In a robot's elbow joint this part centres a frameless motor on a strain wave reducer. From the housing's ring face (z = 0, motor side positive; ring bore 93 mm, housing bore 110 mm), the reducer's fixed flange ends at z = −7 mm with a 92 mm recess 2.8 mm deep, and twelve M4 screws on 102 mm clamp it through this part to the ring, passing 217 N m; a 25 × 37 × 7 bearing spans −8.3 to −1.3 mm, takes 180 N of thrust both ways and gets a retainer with three M3 screws on 47 mm. The 80 mm stator spans 13 to 33 mm, its windings 7 to 39, with leads leaving sideways at 36.5 mm in a 7.5 mm sleeve; an end shield with an 80 mm pilot closes at 43 mm with four M3 studs on 86.3 mm, the motor reaches 80 °C, and 100 are needed a year.

Rotor and reducer must share one axis, so this part takes its centre from the reducer and stays free of the housing. It is turned from 6061, which carries the motor's heat to the clamped flange.

- A 91.98 mm nose enters the reducer's 92 mm recess. The body is 92.6 mm across and has 0.2 mm of air in the ring.
- The flange is 7 mm thick. Twelve M4 screws at 4 kN each hold 12 × 4,000 × 0.15 × 0.051 = 367 N m by friction, against 217.
- The bearing's seat ends in a lip with a 34.4 mm bore, which touches the outer ring only. With the retainer it holds thrust both ways.
- The stator's seat is 80.04 mm, for bonding. From 20 to 80 °C aluminium outgrows steel by about 80 × 11.6 × 10⁻⁶ × 60 = 0.056 mm, which would loosen a light shrink fit. A 1.5 mm step sets the stator's depth.

The stator's seat is turned first. Nose and bearing seat follow together, in soft jaws bored true to it.

The model, in CadQuery:

```python
"""Large motor carrier. The housing's ring face, the brief's z = 0, lies at z = -27 here; the motor side is positive in both."""

import math
import cadquery as cq

PITCH = {3: 0.5}
CLEAR = {4: 4.5}
SLIP = 0.04
CLOSE_FIT = 0.02

reducer = 110
race = 90
bolt = 4
bolts = 12  # in the outer circle
outer_pcd = 102
# levels along z
race_back = -38
carrier_front = -34
ring_face = -27
pocket_floor = -24
stack = (-14, 6)
carrier_back = 16
# diameters
carrier = 92.6
stator = 80
end_turn = 6
bearing = ("6805", 25, 37, 7)  # name, bore, outside, width
bearing_cap = (56, 47, 10)  # outside, circle and length of its screws
small_screw = 3
motor_core = 2.7

BEARING_CAP_T = 3
BEARING_SINK = 1
POST_ANGLES = (45, 135, 225, 315)
BOSS_ANGLES = (60, 180, 300)

post_pcd = (carrier + stator) / 2
nose = race_back + 1.7  # level of the motor carrier's front face
front_bearing = nose + BEARING_SINK  # level of the locating bearing's front face
shoulder = bearing[2] - 2.6  # the bore behind a rotor bearing, which touches its outer ring only
motor_lead_hole = math.ceil(4.4 * motor_core) / 2 + 1.5  # three cores in a sleeve
motor_lead_z = stack[1] + end_turn / 2 + 0.5


def polar(r, angle, z=0):
    return (r * math.cos(math.radians(angle)), r * math.sin(math.radians(angle)), z)


def tapped(m, depth):
    """Blind threads, drilled three pitches deeper."""
    drill = round(m - PITCH[m] + 0.001, 2) / 2
    end = depth + 3 * PITCH[m]
    point = end + drill / math.tan(math.radians(59))
    return (
        cq.Workplane("XZ")
        .polyline([(0, 0), (m / 2, 0), (m / 2, depth), (drill, depth), (drill, end), (0, point)])
        .close()
        .revolve(360, (0, 0, 0), (0, 1, 0))
    )


r, seat, bore, pocket = reducer / 2 - 0.2, bearing[2] / 2, (stator + SLIP) / 2, stator / 2 - 1.5
pilot, lip = (race - CLOSE_FIT) / 2 + 1, front_bearing + bearing[3]

profile = [
    (seat, nose + 0.3),
    (seat + 0.3, nose),
    (pilot - 0.3, nose),
    (pilot, nose + 0.3),
    (pilot, carrier_front),
    (r - 0.5, carrier_front),
    (r, carrier_front + 0.5),
    (r, ring_face - 0.8),
    (r - 0.8, ring_face),
    (carrier / 2, ring_face),
    (carrier / 2, carrier_back - 0.5),
    (carrier / 2 - 0.5, carrier_back),
    (bore + 0.4, carrier_back),
    (bore, carrier_back - 0.4),
    (bore, stack[0]),
    (pocket, stack[0]),
    (pocket, pocket_floor),
    (shoulder / 2 + 0.4, pocket_floor),
    (shoulder / 2, pocket_floor - 0.4),
    (shoulder / 2, lip),
    (seat, lip),
]
part = cq.Workplane("XZ").polyline(profile).close().revolve(360, (0, 0, 0), (0, 1, 0))

cap_screw = tapped(small_screw, bearing_cap[2] - BEARING_CAP_T + 1)
for angle in BOSS_ANGLES:
    part = part.cut(cap_screw.translate(polar(bearing_cap[1] / 2, angle, nose)))

outer_bolts = (
    cq.Workplane("XY", origin=(0, 0, carrier_front))
    .polarArray(outer_pcd / 2, 180 / bolts, 360, bolts)
    .circle(CLEAR[bolt] / 2)
    .extrude(ring_face - carrier_front)
)
part = part.cut(outer_bolts)

post_screw = tapped(small_screw, 7).rotate((0, 0, 0), (1, 0, 0), 180)
for angle in POST_ANGLES:
    part = part.cut(post_screw.translate(polar(post_pcd / 2, angle, carrier_back)))

motor_lead = (
    cq.Workplane("XZ", origin=(0, carrier / 2, motor_lead_z))
    .circle(motor_lead_hole / 2)
    .extrude((carrier - stator) / 2 + 0.5)
)
part = part.cut(motor_lead)

result = part
```
